Each time a robot's rubber track is changed, the outer rim of its drive sprocket comes off and goes back on, and this part protects the aluminium rim from the heads of its screws. The rim's flat outer face runs from 144 to 190 mm diameter, the track runs on its outer edge, and four M6 button-head screws with 10.5 mm heads stand on a 161 mm circle, each tightened to about 8 kN. It turns with the sprocket in mud, grit and road salt; 60 are needed a year.

Directly under a head, 8 kN on 52 mm² is about 150 MPa, and repeated tightening would chew into the aluminium. A single ring under all four heads spreads the load, and unlike loose washers it isn't easily lost in the field.

I laser cut it from 3 mm stainless 304, which needs no coating that the heads could scrape off. Through 3 mm the load spreads to a circle of about 14 mm, and the pressure on the rim falls to roughly 70 MPa. In salt water, though, stainless steel makes aluminium corrode faster wherever the rim's anodising is worn through, so the face under the ring must be wiped clean and greased each time the ring goes on.

The bore is 144 mm, like the rim's. The outside is 178 mm, which puts the screw circle in the middle of the band and keeps the ring 6 mm inside the edge where the track runs. The four holes are 6.6 mm, with 5.2 mm of metal on either side. Tumbling takes off the burrs.

The model, in build123d:

```python
"""Sprocket ring."""

from math import cos, radians, sin
from build123d import *

CLEARANCE = {3: 3.4, 4: 4.5, 5: 5.5, 6: 6.6, 8: 9, 10: 11, 12: 13, 16: 16.5}  # ISO 273 up to M12; the M16 hole is closer
RING_D, RING_BORE, RING_T, RING_CIRCLE = 178, 144, 3, 161
FACING = {"+Z": (0, 0, 0), "-Z": (180, 0, 0), "+Y": (-90, 0, 0), "-Y": (90, 0, 0), "+X": (0, 90, 0), "-X": (0, -90, 0)}
BELOW = (Align.CENTER, Align.CENTER, Align.MAX)


def polar(r, angle, centre=(0, 0)):
    return centre[0] + r * cos(radians(angle)), centre[1] + r * sin(radians(angle))


def bolt_circle(d, count, start=0, centre=(0, 0)):
    return [polar(d / 2, start + 360 * k / count, centre) for k in range(count)]


def spots(face, level, points=((0, 0),)):
    """Places on a face that looks along an axis; each point gives the other two coordinates. Their Z points out of the face."""
    k = "XYZ".index(face[1])
    return [Location((*p[:k], level, *p[k:]), FACING[face]) for p in points]


def holes(places, d, depth):
    with Locations(*places):
        Cylinder(d / 2, depth, align=BELOW, mode=Mode.SUBTRACT)


def passages(places, size, depth):
    holes(places, CLEARANCE[size], depth)


def sleeve(d, bore, length):
    with BuildPart() as tube:
        with BuildSketch():
            Circle(d / 2)
            Circle(bore / 2, mode=Mode.SUBTRACT)
        extrude(amount=length)
    return tube.part


RING_SCREWS = bolt_circle(RING_CIRCLE, 4)

with BuildPart() as ring:
    add(sleeve(RING_D, RING_BORE, RING_T))
    passages(spots("+Z", RING_T, RING_SCREWS), 6, RING_T)

result = ring.part
```
